Small gear for the motor of a toy quadcopter's rotor drive, 400,000 a year. Measure from the motor's front face, outward along its shaft.

The shaft is 1.0 mm across and 5 mm long, with a flat 0.15 mm deep over its last 3.3 mm. Round its root the motor has a nose 2.5 mm across and 0.5 high. The mating gear is acetal: 56 teeth, module 0.3, 20 degrees, shifted by -0.3 module, tip diameter 17.2 mm, on 9.75 mm centres. Its teeth lie from 2.8 to 4.8 mm and can float 0.2 mm either way. Beyond the shaft's tip, the flat inner face of a gear cover lies at 5.5 mm.

Once on the motor, your part must pass through a 4 mm hole. It turns at 31,000 rpm with 0.65 mN m, and sees 2 mN m when the rotor is blocked. Expect it to be soaked now and then; it must not slip on the shaft or bind in the mesh.

The centres and the mating gear leave nine teeth. So few would have thin roots, so the profile is shifted outward by 0.3 module, which matches the gear's inward shift and keeps the centres. Blocked, 2 mN m at 1.35 mm radius is 1.5 N. On a tooth tip 0.68 mm above a 0.40 mm thick root, that bends it at about 20 MPa over the 2 mm of contact.

Nylon 6 is the unlike partner that acetal runs well against, and moulding suits a part this small. Nylon swells in water, which could loosen a plain press fit. The 0.97 mm bore therefore carries a flat that matches the shaft's and takes the torque. The mesh has 0.1 mm of backlash to absorb swelling.

The teeth are 3 mm long, so the gear can float. A plain hub of 0.7 mm follows, on the motor side. With the end set 0.1 mm short of the shaft's tip, the hub clears both the motor's nose and the lifted gear by 0.7 mm.

The part in FreeCAD (millimetres):

```python
"""Pinion. z = 0 is its outer end, 4.9 mm from the motor's front face; z points toward the motor."""

import FreeCAD as App
import Part
from FreeCAD import Vector
from math import acos, cos, pi, radians, sin, tan

DRAFT = 1
MODULE = 0.3
PINION_TEETH = 9
SHIFT = 0.3
BACKLASH = 0.1
PRESSURE_ANGLE = 20
DEDENDUM = 1.4  # in modules; with the backlash it lets the centres stray by 0.1
PINION_FACE = 3
PINION_HUB_D = 3.4
PINION_L = 3.7
PINION_GRIP, MOTOR_FLAT = 0.03, 0.15  # the flat carries the torque however the pinion swells; motor and gear cover keep it in mesh
MOTOR_SHAFT_D = 1


def post(d, start, end, draft):
    """A round post or core pin along z: d across at start, drafted toward end."""
    length = abs(end - start)
    return Part.makeCone(d / 2, d / 2 - length * tan(radians(draft)), length, Vector(0, 0, start), Vector(0, 0, end - start))


def teeth(count, shift, phase):
    """The outline of an involute spur gear; phase, in pitches, turns its first tooth off +x."""
    pitch_r, angle = MODULE * count / 2, radians(PRESSURE_ANGLE)
    base, root, tip = pitch_r * cos(angle), pitch_r - MODULE * (DEDENDUM - shift), pitch_r + MODULE * (1 + min(shift, shift / 2))

    def involute(r):
        a = acos(min(base / r, 1))
        return tan(a) - a

    def half(r):
        return (MODULE * (pi / 2 + 2 * shift * tan(angle)) - BACKLASH / 2) / (2 * pitch_r) + involute(pitch_r) - involute(r)

    start, edges = max(base, root), []
    middle = (start + tip) / 2
    for k in range(count):
        def at(r, a):
            turn = a + 2 * pi * (k + phase) / count
            return Vector(r * cos(turn), r * sin(turn), 0)

        if root < base:
            edges.append(Part.LineSegment(at(root, -half(base)), at(base, -half(base))).toShape())
        edges.append(Part.Arc(*[at(r, -half(r)) for r in (start, middle, tip)]).toShape())
        edges.append(Part.Arc(at(tip, -half(tip)), at(tip, 0), at(tip, half(tip))).toShape())
        edges.append(Part.Arc(*[at(r, half(r)) for r in (tip, middle, start)]).toShape())
        if root < base:
            edges.append(Part.LineSegment(at(base, half(base)), at(root, half(base))).toShape())
        edges.append(Part.Arc(at(root, half(start)), at(root, pi / count), at(root, 2 * pi / count - half(start))).toShape())
    return Part.Face(Part.Wire(edges))


pinion = teeth(PINION_TEETH, SHIFT, 0).extrude(Vector(0, 0, PINION_FACE))
pinion = pinion.fuse(post(PINION_HUB_D + 0.04, PINION_FACE, PINION_L, DRAFT)).removeSplitter()

bore = Part.makeCylinder((MOTOR_SHAFT_D - PINION_GRIP) / 2, PINION_L)
flat = Part.makeBox(2 * MOTOR_FLAT, MOTOR_SHAFT_D, PINION_FACE, Vector(MOTOR_SHAFT_D / 2 - MOTOR_FLAT, -MOTOR_SHAFT_D / 2, 0))
pinion = pinion.cut(bore.cut(flat))
pinion = pinion.cut(post(MOTOR_SHAFT_D + 0.2, PINION_L, PINION_L - 0.25, 30))

result = pinion
Part.show(result)
```
